This is the beam of a linear axis, 480 mm long between two end blocks; other lengths are cut to order. We need 400 a year. Measure from the drive axis, y across and z up.

- Two hardened 12 mm rods lie along it at y ±36.75, z 20. They must stand proud of its sides, where rollers press them inward with up to 2.1 kN each. Their ends sit in bores in the blocks at the same places.
- A 49 mm barrel travels along the axis. Its 8 mm thick neck points up and out, and may sit 0.5 mm off centre.
- A steel cover band, 14 x 0.15 mm, lies over the neck's path with its underside at z 39.4, on two magnetic strips 2.5 wide and 1.5 thick.
- Each block is held by four M8 screws at y ±32, z ±32, which reach 18.5 mm in.

The carriage leaves room to 41 mm from the axis at the top and 40.5 at the sides. Chips fall on it.

A constant section in any length calls for an extrusion, here 6063, 80 mm square. The tunnel is 51 mm, 1 mm clear of the barrel all round; a larger one would thin the walls that hold the rods against the rollers.

The neck needs an open slot. The die leaves it shut by a 3 mm bridge, and milling opens it to 9.4 mm, so 0.2 mm remains when the neck sits 0.5 off centre. Only then are the rod seats finished. As extruded they clear the rod's flanks by 0.3 mm and have a flat back; a 90 degree vee, 9.6 mm wide, is milled in each back to match the blocks' bores.

A rebate 14.8 mm wide guides the band with 0.4 mm a side. It is 2.1 mm deep, so the band lies 0.6 below the top on its strips. The die also forms the four screw ports, which are tapped M8 for 23 mm. There are 90 degree grooves in the top and underside, and a second, empty pair of rod seats.

The part in build123d (millimetres):

```python
"""Profile."""

import math
from build123d import *

LEAD_IN = 0.5
TAP_DRILL = {3: 2.5, 5: 4.2, 6: 5, 8: 6.8, 10: 8.5}
FRAME, PROFILE_L, PROFILE_R = 80, 480, 1.5
GRID = 20  # grooves and rod seats lie this far off centre
GROOVE_W = 12  # 90 degree grooves
TUNNEL_D, SLOT_W, BRIDGE_T = 51, 9.4, 3  # room for the barrel and its neck; at full load the rollers close the slot by 0.06 a side
SLOT_STOCK = 0.3  # on each flank, as extruded
PORT, PORT_THREAD = 32, 23  # M8 screw ports
ROD_D, ROD_Y = 12, 36.75
SPARE_SEAT_D = 12.2  # the empty lower seats
ROD_PLAY, SEAT_BACK, SEAT_ROOT = 0.3, 3.7, (9, 3)  # as extruded only the seat's flanks clear the rod; its flat back has a relief, so deep from the rod's centre and so wide
VEE_W = 10  # the rod bears only on a 90 degree vee, milled in that back to the pitch of the blocks' holes once the slot is open
VEE_APEX = ROD_Y - ROD_D / math.sqrt(2)
DIE_R = 0.5  # least corner radius of the extrusions
BAND_W = 14
BAND_PLAY = 0.4
BAND_SEAT = 0.6
MAGNET_T = 1.5
BAND_Z = FRAME / 2 - BAND_SEAT
REBATE_Y, REBATE_Z = BAND_W / 2 + BAND_PLAY, BAND_Z - MAGNET_T


def pair(y, z):
    return [(y, z), (-y, z)]


def square(half):
    return pair(half, half) + pair(half, -half)


def across(x, outward=1):
    """The plane across the axis at x, with z as its second axis; holes placed on it go in against outward."""
    return Plane(origin=(x, 0, 0), x_dir=(0, outward, 0), z_dir=(outward, 0, 0))


def rounded(corners):
    """A sketch through corners (u, v, radius)."""
    with BuildSketch() as shape:
        with BuildLine():
            Polyline(*[c[:2] for c in corners], close=True)
        make_face()
        for u, v, radius in corners:
            if radius:
                fillet(shape.vertices().sort_by_distance((u, v, 0))[0], radius)
    return shape.sketch


def mirrored(half):
    return half + [(-u, v, radius) for u, v, radius in reversed(half)]


def rod_seat():
    """As extruded, open toward +u."""
    with BuildSketch() as seat_shape:
        Circle(ROD_D / 2 + ROD_PLAY)
        with Locations((-SEAT_BACK, 0)):
            Rectangle(ROD_D, ROD_D, align=(Align.MAX, Align.CENTER), mode=Mode.SUBTRACT)
        SlotOverall(2 * SEAT_ROOT[0], SEAT_ROOT[1])
        fillet([v for v in seat_shape.vertices() if abs(v.X + SEAT_BACK) < 0.01], DIE_R)
    return seat_shape.sketch


def profile_section():
    """As extruded: a bridge keeps the slot shut until it is milled out."""
    half, flank = FRAME / 2, SLOT_W / 2 - SLOT_STOCK
    vee = [(GRID - GROOVE_W / 2, half, DIE_R), (GRID, half - GROOVE_W / 2, 1), (GRID + GROOVE_W / 2, half, DIE_R), (half, half, PROFILE_R)]
    slot = [(flank, TUNNEL_D / 2 + BRIDGE_T, DIE_R), (flank, half, DIE_R)]
    with BuildSketch() as section:
        add(rounded(mirrored(slot + vee + [(u, -v, radius) for u, v, radius in reversed(vee)])))
        Circle(TUNNEL_D / 2, mode=Mode.SUBTRACT)
        with Locations(Location((ROD_Y, GRID)), Location((-ROD_Y, GRID), 180)):
            add(rod_seat(), mode=Mode.SUBTRACT)
        with Locations(*pair(ROD_Y, -GRID)):
            Circle(SPARE_SEAT_D / 2, mode=Mode.SUBTRACT)
        lips = [v for v in section.vertices() if abs(abs(v.X) - half) < 0.01 and abs(abs(v.Y) - GRID) < ROD_D / 2]
        fillet(lips, DIE_R)
        with Locations(*square(PORT)):
            Circle(TAP_DRILL[8] / 2, mode=Mode.SUBTRACT)
    return section.sketch


along, mouth = (Align.MIN, Align.CENTER, Align.MIN), VEE_APEX + VEE_W / 2
with BuildPart() as profile:
    extrude(Plane.YZ * profile_section(), amount=PROFILE_L, dir=(1, 0, 0))
    Box(PROFILE_L, SLOT_W, FRAME / 2, align=along, mode=Mode.SUBTRACT)
    with Locations((0, 0, REBATE_Z)):
        Box(PROFILE_L, 2 * REBATE_Y, FRAME / 2 - REBATE_Z, align=along, mode=Mode.SUBTRACT)
    with BuildSketch(Plane.YZ):
        add(rounded([(VEE_APEX, GRID, 0), (mouth, GRID - VEE_W / 2, 0), (mouth, GRID + VEE_W / 2, 0)]))
        mirror(about=Plane.YZ)
    extrude(amount=PROFILE_L, dir=(1, 0, 0), mode=Mode.SUBTRACT)
    with Locations(across(0, -1), across(PROFILE_L)):
        with Locations(*square(PORT)):
            CounterSinkHole(8 / 2, (8 + LEAD_IN) / 2, PORT_THREAD, 90)

result = profile.part
```
